- The control panel low on a robot's back: stop button, main switch, start button and charging socket.
- Datum: the robot's upright middle axis at the underside of its base plate; x to the right, y forward, z up.
- Controls: four, each for a 16 mm panel hole. They reach 24 mm in, with ring nuts 21 mm across. The stop button's cap is 30 mm, the others 20 mm. Wires leave forward.
- Base plate: top at z 8, rear edge at y −92, with M3 threads at x ±58, y −84.
- Battery shelf: a 6 mm plate, z 62 to 68, whose rear edge is at y −51.5 beyond x ±32.
- Above: a back cover begins at z 70.
- Load: somebody hits the stop button with the flat of the hand, about 250 N forward.
- 300 a year.

A slap on the stop button decides the shape. The box is screwed down only at its foot, and 250 N some 38 mm above that would tip it forward. So two struts, 4 mm thick, run from its upper corners to the edge of the battery shelf and stop 0.2 mm short of it. They meet it over 32 mm² together, so the blow gives at most 8 MPa.

The box is 168 mm wide, 58 mm high and 38 mm deep, with 2.5 mm walls. It is open to the front, which leaves 14 mm behind the controls for the wires. Its top at z 66 keeps 4 mm from the back cover.

The four holes are 16.2 mm, in one row at z 46. The stop button stands 32 mm from its neighbour, the others 25 mm apart, so caps and nuts don't touch. Beside them are five upright slots.

Struts, flange and hollow box in one piece would need slides in a mould. At 300 a year I have it laser-sintered in PA12 and dyed.

The part in CadQuery (millimetres):

```python
"""Console. Two struts take a blow on the stop button to the battery shelf."""

import cadquery as cq

COVER_WALL = 2.5
BASE_T = 8
BACK_Y = -52
CONSOLE_BACK = -132
CONSOLE_BOLTS = [(x, -84) for x in (-58, 58)]
CONTROLS = {"Stop button": (14, 46), "Main switch": (-18, 46), "Start button": (-43, 46), "Charging socket": (-68, 46)}

# Hollow cover, open towards the battery shelf
console = (
    cq.Workplane("YZ")
    .polyline([(-94, BASE_T), (-94, 66), (CONSOLE_BACK, 66), (CONSOLE_BACK, 26), (-114, BASE_T)])
    .close()
    .extrude(84, both=True)
)
console = (
    console.edges("|X")
    .edges(cq.selectors.BoxSelector((-85, CONSOLE_BACK - 1, BASE_T - 1), (85, -113, 27)))
    .fillet(8)
)
console = console.edges("|X and <Y and >Z").fillet(4)
console = console.faces(">Y").shell(-COVER_WALL)

# Mounting flange
flange = (
    cq.Workplane("XY", origin=(0, -89, BASE_T))
    .box(132, 22, 3, centered=(True, True, False))
    .edges("|Z")
    .fillet(4)
)

# Struts
strut = (
    cq.Workplane("YZ")
    .workplane(offset=80)
    .polyline([(-96, 40), (BACK_Y + 0.3, 60), (BACK_Y + 0.3, 66), (-96, 66)])
    .close()
    .extrude(4)
)
console = console.union(flange).union(strut).union(strut.mirror("YZ"))

# Holes for the controls
controls = (
    cq.Workplane("XZ", origin=(0, CONSOLE_BACK + 4, 0))
    .pushPoints(list(CONTROLS.values()))
    .circle(16.2 / 2)
    .extrude(5)
)

# Row of slots beside the stop button
slots = (
    cq.Workplane("XZ", origin=(57.5, CONSOLE_BACK + 1.5, 46))
    .rarray(7, 1, 5, 1)
    .box(3, 20, 5)
    .edges("|Y")
    .fillet(1.4)
)

# Clearance holes for the M3 console bolts
bolt_holes = (
    cq.Workplane("XY", origin=(0, 0, BASE_T - 0.5))
    .pushPoints(CONSOLE_BOLTS)
    .circle(3.4 / 2)
    .extrude(4)
)

result = console.cut(controls).cut(slots).cut(bolt_holes)
```
